A dry vacuum pump has two spring-loaded gas valves: a check valve that lies flat in the exhaust, and a blow-off valve that opens downward. One design of moving part should serve both.

- Seats: a 22 mm hole that opens through a 45° cone, 3 mm deep, to 28 mm, with a flat face round it. Sealing is by an O-ring 19 x 3 mm.
- Chambers round the seats: 40.5 and 38 mm bore.
- Guides: stainless, 6 mm bore, up to 19 mm long. Their ends lie 11 mm from the seats' flat faces, and stop the moving part after 7 mm of lift.
- Springs: 12.5 mm outside, 10.9 mm inside, 2 N in the check valve and 2.2 N in the blow-off valve. The latter must also carry the part's weight.
- Hot, dry air, nitrogen or argon; no lubricant is allowed.
- 2,000 a year.

The part slides unlubricated in a stainless guide, where stainless could gall, so I chose tin bronze. It is round throughout and turned from bar.

A 32 mm disc covers the 28 mm cone; 11 - 7 = 4 mm is its thickness. Its face meets the flat round the seat, which limits how far the O-ring can be driven into the cone. It leaves 3 mm all round in the narrower chamber.

The O-ring sits on a 19.4 mm neck behind a 21.6 mm nose, so the gas cannot strip it off. The nose enters the 22 mm hole with 0.2 mm to spare all round.

The stem is 5.92 mm thick, for 0.08 mm of play. It reaches 26 mm behind the disc: 7 mm of lift plus the 19 mm guide, so it fills the guide even when shut.

Weight is about 5.5 cm³ x 8.8 g/cm³ = 48 g, or 0.47 N. The 2.2 N spring lifts that easily.

CAD program (OpenSCAD, mm):

```openscad
// Valve poppet. Origin on the face that stops it. Its O-ring is stretched over the nose, and seals in the seat's cone.

$fn = 96;

POPPET_T = 4;
STEM_D = 6;
POPPET_D = 32;
POPPET_L = 30;
POPPET_NECK = [19.4, 3.2];  // diameter, top z
POPPET_NOSE = [21.6, 5];    // diameter, top z

stem = STEM_D - 0.08;

// Revolves a closed profile of [diameter, z] about Z.
module turn(profile) {
    rotate_extrude()
        polygon([for (p = profile) [p[0] / 2, p[1]]]);
}

turn([
    // nose and neck
    [0, POPPET_NOSE[1]],
    [POPPET_NOSE[0], POPPET_NOSE[1]],
    [POPPET_NOSE[0], POPPET_NECK[1]],
    [POPPET_NECK[0], POPPET_NECK[1]],
    [POPPET_NECK[0], 0],
    // disc
    [POPPET_D, 0],
    [POPPET_D, 1 - POPPET_T],
    [POPPET_D - 2, -POPPET_T],
    // stem
    [stem, -POPPET_T],
    [stem, 0.5 - POPPET_L],
    [stem - 1, -POPPET_L],
    [0, -POPPET_L]
]);
```
